- Guides the front of a sliding bumper rod in a mower's tub. The rod moves back 5 mm at each bump and also carries part of the nose's weight.
- Rod: stainless steel, 10 mm.
- Datum: the step at the mouth of the tub's bore.
- Behind the step the bore is 14.0 mm for 2.8 mm, then narrows by 0.7° a side; it is about 33 mm deep.
- In front of the step a 16 mm recess holds a wiper seal, whose back lies 1.2 mm from the step.
- Load: up to 75 N across the rod, with one caster carrying the nose.
- Some damp and grit may pass the wiper; no lubrication in service.
- 30,000 a year.

A dry, damp slide at low speed suits acetal on stainless steel. The bush is 9 mm long with a flange of 1.2 mm. Even if the load bears only on the straight 2.8 mm of the bore, that is 75 / (10 × 2.8) = 2.7 MPa, which is little for acetal.

The outside starts at 14.09 mm, a press of 0.09 mm in the bore's straight land, and then narrows with the bore's own draft, so the press stays at 0.09 mm over the whole 8.4 mm from the flange to the chamfer. A chamfered end leads it in. The flange, 15.5 mm across, sits on the step and fills the space behind the wiper, which then keeps the bush from walking out.

The bore is 10.2 mm, because the press closes it slightly and the rod must still slide freely. It is straight for 2.8 mm at the inner end and opens a little toward the flange for the core pin. Cavity and core part at the flange, with no slides.

The model, in CadQuery:

```python
"""Rod bush."""

from math import copysign, radians, tan
import cadquery as cq

DRAFT = tan(radians(0.7))
LAND = 2.8  # a press seat is straight for the length of its land
ROD_D = 10
BUSH_L = 9
BUSH_FLANGE = 1.2
BUSH_FLANGE_D = 15.5
ROD_BUSH_D = 14


def seat(d, z0, z1, way=-1):
    """Corners of a round seat that is d across at z0 and for its land, and then narrows (way -1) or widens (1) toward z1."""
    return [(d / 2, z0), (d / 2, z0 + copysign(LAND, z1 - z0)), (d / 2 + way * DRAFT * (abs(z1 - z0) - LAND), z1)]


def flanged_bush(bore, outside, length):
    r, out = bore / 2 + 0.1, outside / 2
    return (
        cq.Workplane("XZ")
        .polyline([
            (r + 0.5, BUSH_FLANGE),
            (BUSH_FLANGE_D / 2, BUSH_FLANGE),
            (BUSH_FLANGE_D / 2 - 0.05, 0),
            *seat(outside + 0.09, 0, 0.6 - length),
            (out - 0.4, -length),
            *seat(2 * r, -length, BUSH_FLANGE - 0.4, 1),
        ])
        .close()
        .revolve(360, (0, 0, 0), (0, 1, 0))
    )


result = flanged_bush(ROD_D, ROD_BUSH_D, BUSH_L)
```
